Inside a coil turnstile's base, a small plastic pinion greases the teeth of the slewing ring. It turns on a post, and both must come out downward without lifting the head. This part closes the opening they pass through and carries the post.

- Opening: 156 bore in a 50 mm steel plate, centred 315 from the slewing axis. The part is fitted from below, against the plate's flat underside.
- Post: round foot 58 across and 8 thick, held by two M6 screws 46 apart. Its underside sits 1 above the plate's underside.
- The post must stand within 0.3 of the opening's centre, to keep the teeth in mesh.
- A grease fitting, 20 across its corners, hangs from the middle of the post's foot and must pass through.
- The pinion weighs 0.65 kg and only idles.
- All of it leaves sideways by a window 360 wide and 200 high.
- Ten a year.

What matters is the post's position, so the hatch locates on turned diameters and leaves its screws only to clamp. The blank is laser cut from S235. Flange face, spigot and recess are then turned in one chucking, which keeps them true to each other.

The spigot is 155.8 across and 6 high, in the 156 bore. The recess for the foot is 58.2 across and 5 deep, which sets the foot 1 above the plate's underside. Each fit allows 0.1 off centre, 0.2 together, inside the 0.3 allowed.

The flange is 206 across and 10 thick. It bears 25 wide around the opening, takes four M8 screws on a 182 circle, and still goes through the window. Under the recess 11 mm remains, enough to tap M6 for the post's two screws. A 26 hole in the middle clears the grease fitting by 3 all round. Zinc plating keeps rust off the fits.

The model, in build123d:

```python
"""Grease hatch. Screwed up under the top plate. Its spigot and the recess for the post's foot keep the lubricating pinion in mesh."""

from build123d import *

REGISTER_PLAY = 0.2
HATCH_D, HATCH_SPIGOT_L, HATCH_FLANGE, HATCH_PCD, HATCH_RECESS = 156, 6, (206, 10), 182, 5  # post and pinion are lowered through the top plate on this hatch
POST_CHAMFER = 1
POST_PASS_D = 26
POST_FOOT = (58, 8)
POST_SCREWS = 46
THREAD = {4: (0.7, 4.5), 5: (0.8, 5.5), 6: (1, 6.6), 8: (1.25, 9), 10: (1.5, 11), 12: (1.75, 13.5), 16: (2, 17.5), 20: (2.5, 22), 24: (3, 26), 30: (3.5, 33)}


def turned(angle):
    return Rot(0, 0, angle)


def circle_of(pcd, count, start=0):
    return [turned(start + k * 360 / count) * Pos(pcd / 2, 0) for k in range(count)]


def pair(x=0, y=0):
    return [Pos(s * x / 2, s * y / 2) for s in (-1, 1)]


HATCH_HOLES = circle_of(HATCH_PCD, 4, 45)


def lathe(*profile, mode=Mode.ADD):
    """Revolves an outline of (radius, z) about z."""
    with BuildSketch(Plane.XZ) as outline:
        Polygon(*profile, align=None)
    add(revolve(outline.sketch, Axis.Z, mode=Mode.PRIVATE), mode=mode)


def circles_at(builder, z):
    """The edges of a turned piece at this height, from the axis outward."""
    return builder.edges().filter_by(GeomType.CIRCLE).filter_by_position(Axis.Z, z - 0.1, z + 0.1).sort_by(SortBy.RADIUS)


(flange_d, flange_t), r = HATCH_FLANGE, (HATCH_D - REGISTER_PLAY) / 2
with BuildPart() as hatch:
    lathe((0, -flange_t), (flange_d / 2, -flange_t), (flange_d / 2, 0), (r, 0), (r, HATCH_SPIGOT_L), (0, HATCH_SPIGOT_L))
    chamfer(circles_at(hatch, HATCH_SPIGOT_L), POST_CHAMFER)
    with Locations((0, 0, HATCH_SPIGOT_L)):
        CounterBoreHole(POST_PASS_D / 2, (POST_FOOT[0] + REGISTER_PLAY) / 2, HATCH_RECESS)
    with Locations(*pair(y=POST_SCREWS)):
        Hole(6 / 2)
    with Locations(*HATCH_HOLES):
        Hole(THREAD[8][1] / 2)

result = hatch.part
```
